A stiff backing is needed for the 0.8 mm rubber wiper at each end of a ball guide, 12,000 a year, where it meets dust and fine chips. Two M2 screws, 10 mm apart, hold it against bosses on the guide's cover; measured from the line through the screws, the moving channel round it has its roof 4.9 mm above and its walls 12.4 mm to either side of the middle, and the fixed floor lies 3.1 mm below, between shoulders 1 mm high and 12.2 mm to either side of the middle. At one end, a moving plate comes within 1.4 mm of the rubber's outer face, and 0.7 mm nearer at a hard stop, with pockets 0.8 mm deep for the screws' 0.6 mm heads; the wiping edge presses with only about 5 N.

Room in front is the tightest limit: 1.4 − 0.7 = 0.7 mm remains at a hard stop. A plate 0.3 mm thick leaves 0.4 mm of that, and is stiff enough for an edge that presses with 5 N. The screws' heads stand 0.6 mm higher and enter the moving plate's pockets, with 0.4 + 0.8 − 0.6 = 0.6 mm to spare.

The outline is 24 x 7.3 mm with 0.8 mm corners. It stays 0.4 mm from the channel's walls, 0.5 mm from its roof and 0.2 mm from the floor and its shoulders, so steel never touches the races and only the rubber wipes.

Two 2.2 mm holes pass the M2 screws, which clamp the plate on the bosses and not on the rubber. Flat, thin and wanted by the thousand, it is pierced and blanked in one stroke from 304 strip, which does not rust where the grease is wiped away. The rubber is then moulded onto it.

The part in OpenSCAD (millimetres):

```openscad
// Scraper plate. The origin lies midway between the screws and 1.4 mm above the line through them; y points up, z away from the rubber.

$fn = 96;

RACE_Z = 21;
BLOCK_TOP = 24;
COVER_W = 24;
COVER_Z = 16.7;
COVER_R = 0.8;
COVER_SCREW_X = 5;
COVER_SCREW_Z = 19.6;
COVER_SCREW_HOLE = 2.2;
SCRAPER_T = 0.3;
SIDES = [-1, 1];
COVER_SCREWS = [for (side = SIDES) [side * COVER_SCREW_X, COVER_SCREW_Z - RACE_Z]];
COVER_H = BLOCK_TOP - COVER_Z;
COVER_MID = (BLOCK_TOP + COVER_Z) / 2 - RACE_Z;

module rounded_rectangle(size, r) {
    offset(r = r)
        square([size[0] - 2 * r, size[1] - 2 * r], center = true);
}

linear_extrude(height = SCRAPER_T)
    difference() {
        translate([0, COVER_MID])
            rounded_rectangle([COVER_W, COVER_H], COVER_R);
        for (p = COVER_SCREWS)
            translate(p)
                circle(d = COVER_SCREW_HOLE);
    }
```
